- Job: carry two disc magnets, 10 mm across and 5 thick, that turn a 25 mm stirring bar in a receiver above.
- All heights are from the motor's mounting face.
- Shaft 4 mm across, ending at 18 mm; from 5 mm up it has a flat, 1.5 mm from the axis.
- The motor's bracket has its floor at 1.5 mm and walls 57 mm apart.
- The steel deck's underside is at 22 mm, with a 56 mm opening over the shaft. A plastic cup floor closes it from 23 to 26 mm, and the receiver stands on that.
- 1400 r/min, peak torque 0.04 N·m.
- The magnets should pull as hard as the room allows.
- 720 a year.

Pull falls quickly with distance, so the magnets go as high as is safe. The hub's top is at 21 mm, 1 mm below the deck, which leaves 5 mm between magnets and receiver. Aluminium does not short their field as steel would.

It is turned from bar: a disc 40 mm across and 8 thick on a boss 14 across and 8 high, with a 4.02 mm bore right through. Two pockets, 10.1 mm across and 5 deep, are then milled 12 mm off the axis. That sets the magnets 24 mm apart, under the ends of the bar, and leaves 3 mm of metal below them. At 1400 r/min each 3 g magnet pulls outward with 0.003 × 0.012 × 147² = 0.8 N, which glue and the pocket's wall hold.

An M3 cross hole halfway up the boss takes a set screw onto the shaft's flat. Peak torque is 0.04 / 0.002 = 20 N at the shaft's surface.

CAD program (build123d, mm):

```python
"""Stirrer hub. z = 0 is the foot of the boss, 5 mm above the motor's mounting face."""

from build123d import *

SHAFT_D = 4
HUB_D = 40
HUB_H = 16
HUB_BOSS_D = 14
HUB_BOSS_H = 8
MAGNET_D, MAGNET_H, MAGNET_X = 10, 5, 12
UP = (Align.CENTER, Align.CENTER, Align.MIN)
CUT = Mode.SUBTRACT


def within(places, *inner):
    return [place * one for place in places for one in inner]


def radial(angle, z, fall=0):
    return Pos(0, 0, z) * Rot(0, 0, angle) * Rot(0, 90 + fall, 0)


HUB_SCREW = radial(90, HUB_BOSS_H / 2)


def rod(d, z0, z1, places=(Pos(),), mode=Mode.ADD):
    with Locations(*within(places, Pos(0, 0, z0))):
        Cylinder(d / 2, z1 - z0, align=UP, mode=mode)


with BuildPart() as hub:
    rod(HUB_BOSS_D, 0, HUB_BOSS_H)
    rod(HUB_D, HUB_BOSS_H, HUB_H)
    chamfer([edge for edge in hub.edges().filter_by(GeomType.CIRCLE) if edge.radius > HUB_BOSS_D or edge.center().Z < 1], 0.5)
    rod(SHAFT_D + 0.02, 0, HUB_H, mode=CUT)
    rod(MAGNET_D + 0.1, HUB_H - MAGNET_H, HUB_H, [Pos(-MAGNET_X, 0), Pos(MAGNET_X, 0)], CUT)
    rod(3, 0, HUB_BOSS_D, [HUB_SCREW], CUT)

result = hub.part
```
